An RF choke, wound to 23 mm diameter on a rod, stands off the earthed rear panel of a matching box on two supports of one design, 800 a year. The rod's axis runs 20 mm from the panel's inner face, and each of its ends is a peg 9.9 mm in diameter and 10 mm long behind a 20 mm shoulder; an M3 screw comes through the panel under the middle of each peg, 3.15 mm to one side of the axis at one end and 3.15 mm to the other side at the other. One support also holds a terminal post with a 6 mm M4 stud, pointing sideways 9 mm further from the panel than the axis, and the winding may be at 3.1 kV peak above the panel.

The support is an insulator first, so it is a plain block milled from PEI, 24 mm wide, 36 mm high and 10 mm thick, with 3 mm corner radii.

A 10 mm hole takes the peg, which is bonded in and ends flush with the outer face. The hole's centre is 20 mm above the foot, which leaves 8.5 mm between winding and panel.

The M3 thread in the foot is 3.15 mm off centre. Turning the second support to face the first puts its thread on the other side, so one part fits both ends.

The M4 thread for the post enters from one side, 9 mm above the axis and 7.2 mm deep. Its drilled end stays about 2.8 mm from the peg's hole. Both supports have it, and one stays empty, which costs less than keeping two versions.

The part in build123d (millimetres):

```python
"""Choke cheek: the support at either end of the rod.

The origin is the centre of the peg's hole on the outer face. Y points away from the panel,
whose inner face is at Y = -20, and Z points toward the winding.
"""

from build123d import *

X, Y, Z = Vector(1, 0, 0), Vector(0, 1, 0), Vector(0, 0, 1)
MIN = Align.MIN
CENTER = Align.CENTER
CUT = Mode.SUBTRACT
PITCH = {2: 0.4, 3: 0.5, 4: 0.7, 5: 0.8, 6: 1, 8: 1.25}
TAP_DEPTH, MOUTH = {3: 9, 4: 10, 5: 13, 6: 14}, 0.5
HEIGHT = 340
SHEET = 2
REAR = 3
TOP = REAR + HEIGHT
VENT_STEP = 6.3
VENT_Y = 32
HF_FIELD = (36, 28)


def vent(column, row, field=HF_FIELD):
    return field[0] + column * VENT_STEP, VENT_Y + row * VENT_STEP


REAR_CHOKE = [vent(3, 5), vent(18, 4)]
CORNER = 3
TERMINAL_SEAT = 7.2
CHOKE_Y, CHOKE_Z = sum(y for _, y in REAR_CHOKE) / 2, 25
CHEEK = (24, 36, 10)
CHOKE_PEG = 10


def seats(way, level, points):
    """Places that look along way, on the plane square to it at that level."""
    k = [abs(c) for c in way].index(1)
    return [Plane((*p[:k], level, *p[k:]), x_dir=Z if k == 0 else X, z_dir=way).location for p in points]


def disc(d, start, end, mode=Mode.ADD):
    with Locations((0, 0, (start + end) / 2)):
        Cylinder(d / 2, abs(end - start), mode=mode)


def tapped(size, places, depth=None):
    """Blind threads with a chamfered mouth, drilled three pitches deeper."""
    depth = depth or TAP_DEPTH[size]
    with Locations(*places):
        CounterSinkHole(size / 2, size / 2 + MOUTH, depth, 90)
        disc(size - PITCH[size], 0, -depth - 3 * PITCH[size], CUT)


INNER = (REAR + SHEET, TOP - SHEET)
CHEEK_FOOT, CHEEK_SCREW = INNER[0] - CHOKE_Z, REAR_CHOKE[0][1] - CHOKE_Y
CHEEK_POST = seats(-X, -CHEEK[0] / 2, [(9, CHEEK[2] / 2)])[0]

wide, high, thick = CHEEK
with BuildPart() as cheek:
    with BuildSketch(), Locations((0, CHEEK_FOOT)):
        RectangleRounded(wide, high, CORNER, align=(CENTER, MIN))
    extrude(amount=thick)
    Hole(CHOKE_PEG / 2)
    tapped(3, seats(-Y, CHEEK_FOOT, [(CHEEK_SCREW, thick / 2)]))
    tapped(4, [CHEEK_POST], TERMINAL_SEAT)

result = cheek.part
```
